- Carries one quadcopter motor and tilts it forward to 0, 5 or 10 degrees. Datum: the tilt axis, at the middle of the 8 mm space between side plate and cap.
- A fixed spigot of 9.8 mm enters from the plate's side; the cap has a 9.9 mm pilot, 1 mm long.
- Side plate, 3 thick: index holes of 2.5 mm at radius 9.3, at 180, 145 and 230 degrees from the top toward the nose. An M2 screw comes through one of them and reaches 3 mm into this part. A round-ended stop slot, 3 wide at radius 10, runs from 22.9 degrees behind the top to 32.9 ahead of it; it must end the travel a degree past the outer settings.
- Motor face 24.5 above the axis: M3 pairs 16 and 19 apart, on diagonals; screw heads 5.5 across below. A 6 mm shaft clip hangs under the motor, and the shaft ends 1.9 below the face.
- Loads: 6 N thrust; 18 N sideways at 35 mm in a crash.
- 8,000 a year; one part for every corner.

At 8,000 a year one mould for all corners pays, so the piece is glass-filled nylon. The mould opens along the ring's axis, and one slide forms the motor's seat and holes.

Settings 5 degrees apart are 0.8 mm apart at the index radius, too close for one thread. Three brass M2 inserts sit at 180, 140 and 220 degrees, so each setting lines up a different one. They and the stop lug are symmetrical, which lets the part serve left and right.

The neck is 5.2 mm thick because the motor's screw heads leave room for no more: they pass it by 0.3 mm. It is 15 wide with a 9 x 5 window. The two 3 mm legs take the crash load sideways at about 18 x 22 / 27 = 15 MPa.

The 24.6 mm ring is cored 5.5 deep round the lug and inserts to even out its walls. The 3 mm platform has a recess 2.2 deep for the clip and the shaft's end.

The part in build123d (millimetres):

```python
"""Motor mount. The ring's axis is Y, and its face toward +Y bears on the side plate."""

from math import cos, degrees, radians, sin, tan
from build123d import *

M3_CLEAR = 3.2
DRAFT = 1
PIVOT_D = 10
INDEX_R, INDEX_ANGLES = 9.3, (180, 140, 220)  # one threaded insert of the mount for each step of tilt
INDEX_INSERT, INDEX_DEPTH = (3, 4), 6  # diameter and length; its hole
LUG_R = 10
LUG_W = 2.4
LUG_H = 2.5
LUG_ARC = 15
RING_D = 24.6
RING_W, NECK_T = 8, 5.2
RING_POCKETS, POCKET_DEPTH = [(8.6, 3.2, -108, -38), (7.4, 2, -10, 10), (8.6, 3.2, 38, 108)], 5.5  # radius, width and angles
NECK_W, NECK_BLEND = 15, 8
NECK_WINDOW = (9, 5)
PLATFORM_D, PLATFORM_T, PLATFORM_Z, PLATFORM_DRAFT = 27.6, 3, 24.5, 0.6
CLIP_RECESS = (8, 2.2)
MOTOR_HOLES = [(16 / 2, 45), (19 / 2, 135), (16 / 2, 225), (19 / 2, 315)]  # standard 16 x 19 M3 motor pattern
BOTTOM = (Align.CENTER, Align.CENTER, Align.MIN)
TOP = (Align.CENTER, Align.CENTER, Align.MAX)


def clock(radius, angle):
    """A point at an angle from straight up toward the nose."""
    return radius * sin(radians(angle)), radius * cos(radians(angle))


def turned(*profile):
    """A solid of revolution about Z from points (radius, height)."""
    with BuildPart(mode=Mode.PRIVATE) as body:
        with BuildSketch(Plane.XZ):
            Polygon(*profile, align=None)
        revolve(axis=Axis.Z)
    return body.part


def arc_slot(radius, start, end, width, pin):
    """A slot in which a pin stops at two angles."""
    spare = degrees((width - pin) / 2 / radius)
    with BuildSketch(mode=Mode.PRIVATE) as sketch:
        SlotArc(Edge.make_three_point_arc(*[clock(radius, a) for a in (start + spare, (start + end) / 2, end - spare)]), width)
    return sketch.sketch


MOTOR_BOLTS = [(r * cos(radians(a)), r * sin(radians(a))) for r, a in MOTOR_HOLES]


def platform():
    """The motor's seat; its underside is drafted to both sides."""
    under, rise = PLATFORM_Z - PLATFORM_T, PLATFORM_D * tan(radians(PLATFORM_DRAFT))
    with BuildPart(mode=Mode.PRIVATE) as disc:
        with BuildSketch(Plane.YZ):
            Polygon((0, under), (PLATFORM_D, under + rise), (PLATFORM_D, PLATFORM_Z), (-PLATFORM_D, PLATFORM_Z), (-PLATFORM_D, under + rise), align=None)
        extrude(amount=PLATFORM_D, both=True)
        Cylinder(PLATFORM_D / 2, 2 * PLATFORM_Z, align=BOTTOM, mode=Mode.INTERSECT)
    return disc.part


radius, half, under = RING_D / 2, RING_W / 2, PLATFORM_Z - PLATFORM_T
lean, taper = half * tan(radians(DRAFT)), POCKET_DEPTH * tan(radians(DRAFT))
inboard = Plane.XZ.offset(-half)
with BuildPart() as mount:
    with BuildSketch(Plane.XZ) as neck:
        Circle(radius - 0.3)
        Rectangle(NECK_W, under + 1, align=(Align.CENTER, Align.MIN))
        fillet(neck.vertices().filter_by(lambda v: abs(abs(v.X) - NECK_W / 2) < 0.01 and v.Y < radius), NECK_BLEND)
        with Locations((0, radius + NECK_WINDOW[1] / 2)):
            RectangleRounded(*NECK_WINDOW, 1.2, mode=Mode.SUBTRACT)
    extrude(amount=NECK_T / 2, both=True)
    with Locations(Plane.XZ):
        add(turned((0, -half), (radius - lean, -half), (radius, 0), (radius - lean, half - 0.5), (radius - lean - 0.5, half), (0, half)))
        add(turned((0, -half), (PIVOT_D / 2 + 0.4, -half), (PIVOT_D / 2, 0.4 - half), (PIVOT_D / 2, half), (0, half)), mode=Mode.SUBTRACT)
    # Cored from the inboard side, round the lug and the inserts
    for middle, width, start, end in RING_POCKETS:
        for level, size in ((0, width), (POCKET_DEPTH, width - 2 * taper)):
            with BuildSketch(inboard.offset(level)):
                add(arc_slot(middle, start, end, size, size))
        loft(mode=Mode.SUBTRACT)
    with BuildSketch(inboard):
        with Locations(*[clock(INDEX_R, a) for a in INDEX_ANGLES]):
            Circle(INDEX_INSERT[0] / 2)
    extrude(amount=INDEX_DEPTH, mode=Mode.SUBTRACT)
    with BuildSketch(inboard):
        add(arc_slot(LUG_R, -LUG_ARC, LUG_ARC, LUG_W, LUG_W))
    extrude(amount=-LUG_H)
    add(platform())
    with Locations((0, 0, PLATFORM_Z)):
        Cone(CLIP_RECESS[0] / 2 - 0.2, CLIP_RECESS[0] / 2, CLIP_RECESS[1], align=TOP, mode=Mode.SUBTRACT)
        with Locations(*MOTOR_BOLTS):
            Cylinder(M3_CLEAR / 2, PLATFORM_T, align=TOP, mode=Mode.SUBTRACT)

result = mount.part
```
